This piece carries a gripper's jaw and hangs on two 3 mm pins, at (0, 0) and (-9.5, 16.5) mm, which turn in it between link plates 12 mm apart (y points to the tip, -x to the opposite finger). The jaw is a plate 31 mm long, 19 mm wide and 3 mm thick, with its back centred on (-10, 44) and turned 0.4° so that its far end leans toward the other finger; it has an M3 thread 6 mm behind its centre and a 3 mm pin 4 mm ahead of it that stands out 3 mm at the back. On wide parts the jaw is pressed with up to 300 N anywhere along it, the links swing through 77°, and 600 fingertips are made a year for use in dry rooms.

Jaw force bends the tip outward, so the blade behind the jaw decides the section. I make it 9 mm thick and 11.6 mm wide. At worst a part is held at the jaw's far end, 17.5 + 15.5 = 33 mm from the blade's root, so the stress there is 300 x 33 / (11.6 x 9² / 6) = 63 MPa. Beside the countersunk hole for the jaw's screw I estimate 66 MPa. Aluminium 6061-T6 yields at about 275 MPa, but the load comes back with every wide part, and for millions of grips 6061-T6 bears only about 150 MPa that comes and goes. Even twice 66 MPa at the hole's edge, 132 MPa, stays below that. A 5 mm blade would stand a single grip, with 205 MPa at the root and 230 MPa beside the hole, a factor of 1.2 against yield, but it would crack in use.

The 11.6 mm width also gives 0.2 mm of play to each link plate. One outline holds both pivots, the blade and the 0.4° lean, so the whole shape is milled from plate and the lean needs no shims. Corners round the pivots have a radius of 3.5 mm.

The pivot holes are reamed to 3.05 mm, so the pins turn freely. A countersunk M3 x 12 screw, 9 mm in the blade and 3 mm in the jaw's thread, pulls the jaw on, and a reamed hole for its pin stops it from turning. The blade ends 10 mm past the jaw's centre, beyond both holes.

The part in OpenSCAD (millimetres):

```openscad
// Fingertip.

$fn = 96;
eps = 0.2;

CLEARANCE = 3.4;  // for M3
SUNK_HEAD = 2.24;
OUTER_PIVOT = [17, 134];
INNER_PIVOT = [7.5, 150.5];
FINGER_LINK = 55;
FINGER_SHUT = -2;
FINGER_GAP = 12;
FINGER_PIN = 3;
PAD_LENGTH = 31;
PAD = 2;
JAW = 3;
PAD_Z = 44;
TOE_IN = 0.4;  // degrees; under grip the pivots' play brings the pads parallel
PAD_FACE = -OUTER_PIVOT[0] - FINGER_LINK * sin(FINGER_SHUT);

TIP_PIVOT = INNER_PIVOT - OUTER_PIVOT;
BLADE_FACE = PAD_FACE + PAD + JAW;
BLADE = 9;  // the blade's thickness is set by millions of grips, not by yield
BLADE_END = 10;
JAW_SCREW = -6;
JAW_SCREW_SIZE = 3;
JAW_PIN = 4;
ROUNDING = 3.5;
THICKNESS = FINGER_GAP - 0.4;

// The jaw's seat: x out of the blade's face, y along it, turned about the pad's middle.
module jaw_seat() {
    translate([BLADE_FACE, PAD_Z + PAD_LENGTH / 2])
        rotate(TOE_IN)
            translate([0, -PAD_LENGTH / 2])
                children();
}

// A point on the jaw's seat, in the fingertip's frame.
function on_seat(x, y) =
    let (v = y - PAD_LENGTH / 2)
    [BLADE_FACE + x * cos(TOE_IN) - v * sin(TOE_IN),
     PAD_Z + PAD_LENGTH / 2 + x * sin(TOE_IN) + v * cos(TOE_IN)];

module rod(d, z0, z1) {
    translate([0, 0, z0])
        cylinder(d = d, h = z1 - z0);
}

// Holes have their mouth at z = 0 and go down.
module ream(size, depth) {
    rod(size, -depth - eps, eps);
}

module sink(size, depth) {
    sink_d = SUNK_HEAD * size;
    rod(CLEARANCE, -depth - eps, eps);
    translate([0, 0, 1 - sink_d / 2])
        cylinder(r1 = 1, r2 = sink_d / 2 + eps, h = sink_d / 2 - 1 + eps);
}

module fingertip_holes() {
    for (p = [[0, 0], TIP_PIVOT])
        translate([p[0], p[1], THICKNESS / 2])
            ream(FINGER_PIN + 0.05, THICKNESS);
    jaw_seat() {
        translate([BLADE, JAW_SCREW, 0])
            rotate([0, 90, 0])
                sink(JAW_SCREW_SIZE, BLADE);
        translate([BLADE, JAW_PIN, 0])
            rotate([0, 90, 0])
                ream(FINGER_PIN + 0.05, BLADE);
    }
}

module outline() {
    x = TIP_PIVOT[0];
    y = TIP_PIVOT[1];
    long_end = BLADE_END + 2 * ROUNDING;  // cut back to leave the blade's end square
    difference() {
        offset(r = -ROUNDING) offset(delta = ROUNDING)  // inner corners
            offset(r = ROUNDING) offset(delta = -ROUNDING)  // outer corners
                polygon([
                    [-2.5, -4.5], [4.5, -4.5], [4.5, 6],
                    on_seat(BLADE, y + 10 - PAD_Z),
                    on_seat(BLADE, long_end),
                    on_seat(0, long_end),
                    on_seat(0, y + 8 - PAD_Z),
                    [x - 4, y + 3], [x - 4, y - 2]
                ]);
        jaw_seat()
            translate([-1, BLADE_END])
                square([BLADE + 2, 2 * ROUNDING + 1]);
    }
}

module fingertip_body() {
    linear_extrude(height = THICKNESS, center = true)
        outline();
}

difference() {
    fingertip_body();
    fingertip_holes();
}
```
